This part closes the underside of a small robot's base and carries the controller inside it. Datum: centre of the cover's lower face, z up.

- Sits in a round recess 90.6 mm across and 2.2 mm deep, round an opening of 73 mm.
- Presses on a 1 mm O-ring of 77 mm mean diameter, held in the base.
- Six M2.5 threads in the base on an 83 mm circle, the first at 30°.
- Four board posts with M2.5 threads at x ±20, y 0 and −22 mm.
- A flat braking resistor, 30 × 45 mm, with M2.5 threads at x 0, y −13 and 21 mm. It gives off up to 365 W for 1 s.
- The base stands on a flat plate, so nothing may project below the recess.
- Indoor use, IP54.
- 1,500 a year.

The cover has to seal, hold the boards and soak up short bursts of heat. I use a plain disc of 5052 sheet, 90 mm across and 2 mm thick. Its 12.4 cm³ stores about 29 J/K, so a one-second burst of 365 W warms it by some 12 K on average. A plastic cover would leave that heat in the resistor.

The disc lies 0.2 mm inside the recess. All twelve screws enter from below and are countersunk, so the heads stay clear of the plate. The countersinks go 1.35 mm deep and leave 0.65 mm of straight hole, enough for these light parts. The six screws of the posts and the resistor pass through inside the O-ring, where water could creep in past them, so their heads must be bedded in sealant.

The groove is in the base, so the sealing face here stays flat. Laser cutting gives the outline; the holes are drilled and countersunk in a jig so that the posts line up with the boards.

The model, in CadQuery:

```python
"""Bottom cover."""

import math
import cadquery as cq


def polar(r, angle):
    return (r * math.cos(math.radians(angle)), r * math.sin(math.radians(angle)))


CLEAR = {2: 2.4, 2.5: 2.9, 3: 3.4, 4: 4.5, 5: 5.5, 6: 6.6}
SUNK_HEAD = 2.24  # ISO 10642, times the thread
HATCH_R = 45
HATCH_T = 2
HATCH_SCREW_R = 41.5
STACK_POSTS = [(x, y) for x in (-20, 20) for y in (-22, 0)]
RESISTOR_Y = 4
RESISTOR_SCREWS = (-17, 17)


def angles(count, start=0.0):
    return [start + 360 * k / count for k in range(count)]


def hatch_holes():
    return {"rim": [polar(HATCH_SCREW_R, a) for a in angles(6, 30)],
            "posts": STACK_POSTS,
            "resistor": [(0, RESISTOR_Y + y) for y in RESISTOR_SCREWS]}


def make_bottom_cover():
    spots = sum(hatch_holes().values(), [])
    return (
        cq.Workplane("XY")
        .circle(HATCH_R)
        .extrude(HATCH_T)
        # the screws sink into the underside, where the local y runs along -y
        .faces("<Z")
        .workplane(origin=(0, 0, 0))
        .pushPoints([(x, -y) for x, y in spots])
        .cskHole(CLEAR[2.5], SUNK_HEAD * 2.5, 90)
    )


result = make_bottom_cover()
```
